A screen hangs on a swinging mast that stands inside a fixed post. This piece is the mast's lower bearing, part way down the post. The datum is the mast's lower end; angles are seen from above.

- Post: steel tube, 100 mm outside, 3 mm wall. The piece is lowered in from the top and held by two M5 x 12 screws through the wall, 10 mm up, at 0° and 90°.
- Mast: steel tube, 60 mm outside, 4 mm wall. It stands on the piece and turns by hand. A second bearing holds it, with its middle 278 mm up.
- A loose 10 mm pin, 90 mm long, crosses the post 6 mm up, at -45°. The mast's notched end straddles it, which limits the swing to 90°.
- Loads: 180 N down, 320 N sideways, and 110 N m against the pin if someone pushes the screen past its stop.
- Indoors, moved a few times a day; 30 a year.

Everything but three holes is round about one axis, so I turn it from 6061 bar. It is a cup: 93.1 mm outside, 55 mm long, with a 60.3 mm bore 45 mm deep and a 10 mm floor on which the mast stands. The floor has a 40 mm hole.

The outside has 0.9 mm of play in the 94 mm post, so it can be lowered past weld seam and paint. The two screws, at right angles, then draw it firmly to the wall. Their threads are blind and end short of the mast.

The stop pin lies in a 10.1 mm hole right through both walls, 45° from each screw. It needs no fixing, since the post shuts in its ends. Against the stop the mast presses it at about 28 mm radius on both sides: 110 / 0.056 = 2 kN each. The pin reaches 15 mm into each wall, so that is 13 MPa, light for aluminium.

The model, in FreeCAD:

```python
"""Post bush."""

import math
import FreeCAD as App
import Part
from FreeCAD import Vector

X = Vector(1, 0, 0)
Y = Vector(0, 1, 0)
Z = Vector(0, 0, 1)
PITCH = {3: 0.5, 4: 0.7, 5: 0.8, 6: 1, 8: 1.25, 10: 1.5, 12: 1.75, 16: 2}
LEAD_IN = 0.5
PIN_D = 10
POST = (100, 3)
MAST = (60, 4)
SCREEN_SWING = 90
SCREW_D, SCREW_L, SCREW_Z = 5, 12, 10


def polar(radius, angle):
    return radius * math.cos(math.radians(angle)), radius * math.sin(math.radians(angle))


def between(a, b, distance):
    """The point so far from corner a on the way to corner b."""
    share = distance / math.dist(a[:2], b[:2])
    return a[0] + (b[0] - a[0]) * share, a[1] + (b[1] - a[1]) * share


def tap(d, length, seat, out, grip):
    """A blind tapped hole with the tap drill's run-out; the thread starts `grip` below the seat."""
    mouth, reach = seat - out * grip, length - grip
    return [
        Part.makeCylinder(d / 2, reach + 2 * PITCH[d], mouth, -out),
        Part.makeCylinder(round(d - PITCH[d] + 0.01, 1) / 2, reach + 4 * PITCH[d], mouth, -out),
    ]


def turned(profile):
    """A body of revolution about z from corners (diameter, z) or (diameter, z, chamfer)."""
    points, corners = [(c[0] / 2, c[1]) for c in profile], []
    for k, corner in enumerate(profile):
        if corner[2:]:
            corners += [between(points[k], points[j % len(points)], corner[2]) for j in (k - 1, k + 1)]
        else:
            corners.append(points[k])
    wire = Part.makePolygon([Vector(r, 0, z) for r, z in corners + corners[:1]])
    return Part.Face(wire).revolve(Vector(0, 0, 0), Z, 360)


POST_BORE = POST[0] - 2 * POST[1] - 0.9
MAST_BORE = MAST[0] + 0.3
MAST_PIN_Z, MAST_PIN_WAY = 6, Vector(*polar(1, -SCREEN_SWING / 2), 0)

bush = turned([(40, -10), (POST_BORE, -10, 1), (POST_BORE, 45, 0.5), (MAST_BORE, 45, LEAD_IN), (MAST_BORE, 0), (40, 0)])
for out in (X, Y):
    for hole in tap(SCREW_D, SCREW_L, out * (POST[0] / 2) + Z * SCREW_Z, out, POST[1]):
        bush = bush.cut(hole)
pin_start = Z * MAST_PIN_Z - MAST_PIN_WAY * (POST[0] / 2)
bush = bush.cut(Part.makeCylinder((PIN_D + 0.1) / 2, POST[0], pin_start, MAST_PIN_WAY))

result = bush
Part.show(result)
```
